Each folding arm of a drone is locked by a thumb screw from below. This part carries the screw and swings with the arm, under the hub.

- Datum: midway between two M2.5 screws at (0, ±8.4) mm, which hold the part to the arm. It bears on two bush flanges of 6 mm round these screws.
- Thumb screw: M3 × 0.5, axis at (8, 0) mm, 14 mm of shank below its collar. A spring washer, 6.2 mm across and 0.8 mm thick when flat, lies under the collar.
- The screw backs out 8.5 mm to free the arm, and must then still be held by a full thread.
- A knock at the motor puts 453 N across the screw, about 2 mm above the part's upper face.
- Outdoor use, 1,200 a year.

Three holes set the shape: a triangle with 3.5 mm of material round each axis. It is milled from 6061-T6, which takes the M3 thread and needs no tooling of its own.

The plate is 2 mm thick at the two fixing screws. Only the thumb screw needs more, so a 6 mm boss on the far side from the hub adds 2 mm there. That makes 4 mm of thread, 3.6 mm of it engaged beyond the screw's undercut, to resist the tilting from 453 N.

The length also suits the release. With the screw home, 14 − 0.8 − 4 = 9.2 mm stands out toward the hub. Backed out by 8.5 mm, 0.7 mm still does, so the whole boss stays filled and the screw is still held.

The fixing holes are 2.7 mm, which lets the plate be shifted to line up before its screws are tightened.

The model, in build123d:

```python
"""Lock plate. z = 0 is the face toward the hub; the boss points to +z."""

from build123d import *

CLEAR = 2.7
GUIDE_Y = 8.4
GUIDE_X, LOCK_X = 29, 37  # from the pivot, along the arm
LOCK_THREAD = 3
LOCK_CORNER, LOCK_T, LOCK_BOSS_D, LOCK_BOSS_H = 3.5, 2, 6, 2
UP = (Align.CENTER, Align.CENTER, Align.MIN)


def quartered(*points):
    """The points with their mirror images in both axes."""
    return sorted({(i * x + 0.0, j * y + 0.0) for x, y in points for i in (1, -1) for j in (1, -1)})


def lock_plate_profile():
    with BuildSketch() as profile:
        Polygon((0, -GUIDE_Y), (LOCK_X - GUIDE_X, 0), (0, GUIDE_Y), align=None)
        offset(amount=LOCK_CORNER)
    return profile.sketch


with BuildPart() as plate:
    extrude(lock_plate_profile(), LOCK_T)
    with Locations((LOCK_X - GUIDE_X, 0)):
        Cylinder(LOCK_BOSS_D / 2, LOCK_T + LOCK_BOSS_H, align=UP)
        Hole(LOCK_THREAD / 2)
    with Locations(*quartered((0, GUIDE_Y))):
        Hole(CLEAR / 2)

result = plate.part
```
